Please design the shelf for a laboratory vacuum oven. It holds a 200 mm square tray with dishes, 5 kg in all, and brings heat to it from the racks at both sides. There is almost no air to help.

Widths count from the chamber's middle, depths from the rear stop forward. The shelf slides into a slot 2.5 mm high on each side, between square aluminium bars. The bars' inner faces are at ±119 mm, and the racks behind them at ±125 mm. The slots run from 3 to 251 mm, and their mouths flare to 14.5 mm. The rear stops reach inward to ±107 mm. The door's sealing plane is at 266 mm.

Two shelves sit 86.5 mm apart in height, and the lower one takes dishes 30 mm high.

It works at up to 200 °C in vacuum or nitrogen. Users pull it out without tools and wipe it with alcohol. 1,600 a year.

The shelf spans 238 mm between its bars and must conduct heat inward from both edges. Bare aluminium 5052 of 1.5 mm does that and slides freely in a 2.5 mm slot.

It is 248 mm wide, which leaves 1 mm to each rack and lays 5 mm on each bar. Heated by 180 K it grows 248 × 24e-6 × 180 = 1.1 mm, within the 2 mm of play.

Front and rear edges are bent down into lips 7 mm deep. They raise the second moment of area from 71 to about 307 mm⁴, so the shelf sags far less. With 50 N spread over the tray, the moment at mid-width is 25 × 119 - 25 × 50 = 1,725 N·mm, and the lips see 1,725 × 6.1 / 307 = 34 MPa. They end 3 mm inside the bars.

The rear corners taper by 4 mm over 15 mm, to find the way between the racks. The sheet has 88 holes of 8 mm. It is laser cut, bent and brushed to break its edges.

The model, in build123d:

```python
"""Shelf. The origin is the middle of its top face, and y points to the rear: the rear stop is at y = 127."""

from build123d import *

UP = (0, 0, 1)
BACK = (0, 1, 0)
RIGHT = (1, 0, 0)
SIDES = (-1, 1)
SHEET = 1.2
HEAVY_SHEET = 1.5
BEND_R = 1.5
SHELF_W, SHELF_DEPTH, LIP_W, LIP_H, LIP_TAPER = 248, 254, 232, 7, 9  # the lip's taper stops at the bend
SHELF_HOLE, SHELF_PITCH, SHELF_ROWS, SHELF_COLUMN = 8, 12.7, 15, 73
SHELF_LEAD = (4, 15)  # the rear corners taper, to find the way between the racks


def across(axis, offset):
    """The sketch plane square to an axis; its coordinates are the other two, in the order x, y, z."""
    return {"x": Plane.YZ.offset(offset), "y": Plane.XZ.offset(-offset), "z": Plane.XY.offset(offset)}[axis]


def outline(plane, points):
    """A polygon of (u, v) corners; a third number rounds that corner."""
    with BuildSketch(plane) as sketch:
        Polygon(*[p[:2] for p in points], align=None)
        for u, v, radius in (p for p in points if len(p) == 3):
            fillet(sketch.vertices().sort_by_distance((u, v, 0))[0], radius)
    return sketch.sketch


def bent(path, thickness, radius=BEND_R):
    """The section of a sheet with square bends: path is one face, and the metal lies to its left."""
    ways = [(Vector(b) - Vector(a)).normalized() for a, b in zip(path, path[1:])]
    lefts = [Vector(-w.Y, w.X) * thickness for w in ways]
    near, far = [path[0]], [tuple(Vector(path[0]) + lefts[0])[:2]]
    for k, corner in enumerate(path[1:-1]):
        radii = (radius + thickness, radius) if ways[k].cross(ways[k + 1]).Z > 0 else (radius, radius + thickness)
        near.append((*corner, radii[0]))
        far.append((*tuple(Vector(corner) + lefts[k] + lefts[k + 1])[:2], radii[1]))
    return near + [path[-1], tuple(Vector(path[-1]) + lefts[-1])[:2]] + far[::-1]


def prism(axis, points, start, end, mode=Mode.ADD):
    extrude(outline(across(axis, start), points), end - start, dir={"x": RIGHT, "y": BACK, "z": UP}[axis], mode=mode)


def pocket(axis, points, start, end):
    prism(axis, points, start, end, Mode.SUBTRACT)


def rounds(axis, d, centres, start, end, mode=Mode.ADD):
    with BuildSketch(across(axis, start)) as sketch:
        with Locations(*centres):
            Circle(d / 2)
    extrude(sketch.sketch, end - start, dir={"x": RIGHT, "y": BACK, "z": UP}[axis], mode=mode)


def holes(axis, d, centres, start, end):
    rounds(axis, d, centres, start, end, Mode.SUBTRACT)


def flange(axis, edge, side, height, start, end, thickness=SHEET):
    """A flange along axis, on a sheet whose outer face is z = 0. edge is its outer face, side the way that this looks, height its reach in z."""
    path = [(edge - side * (BEND_R + thickness + 1), 0), (edge, 0), (edge, height)]
    prism(axis, bent(path if side * height > 0 else path[::-1], thickness), start, end)


HEAVY_SET = BEND_R + HEAVY_SHEET
SHELF_HOLES = [(s * (SHELF_COLUMN + c * SHELF_PITCH), (k - (n - 1) / 2) * SHELF_PITCH) for s in SIDES for c, n in ((-1, SHELF_ROWS), (0, SHELF_ROWS - 1), (1, SHELF_ROWS)) for k in range(n)]

t, end, lip = HEAVY_SHEET, SHELF_DEPTH / 2, LIP_W / 2
w, flat = SHELF_W / 2, end - HEAVY_SET
edge = [(w, -flat, 2), (w, flat - SHELF_LEAD[1]), (w - SHELF_LEAD[0], flat, 2)]
with BuildPart() as part:
    prism("z", [(s * x, *rest) for s in (1, -1) for x, *rest in edge[::s]], -t, 0)
    for s in SIDES:
        flange("x", s * end, s, -LIP_H, -lip, lip, t)
    for s in SIDES:
        pocket("y", [(s * lip, -HEAVY_SET), (s * lip, -LIP_H), (s * (lip - LIP_TAPER), -LIP_H)], -end, end)
    holes("z", SHELF_HOLE, SHELF_HOLES, -t, 0)

result = part.part
```
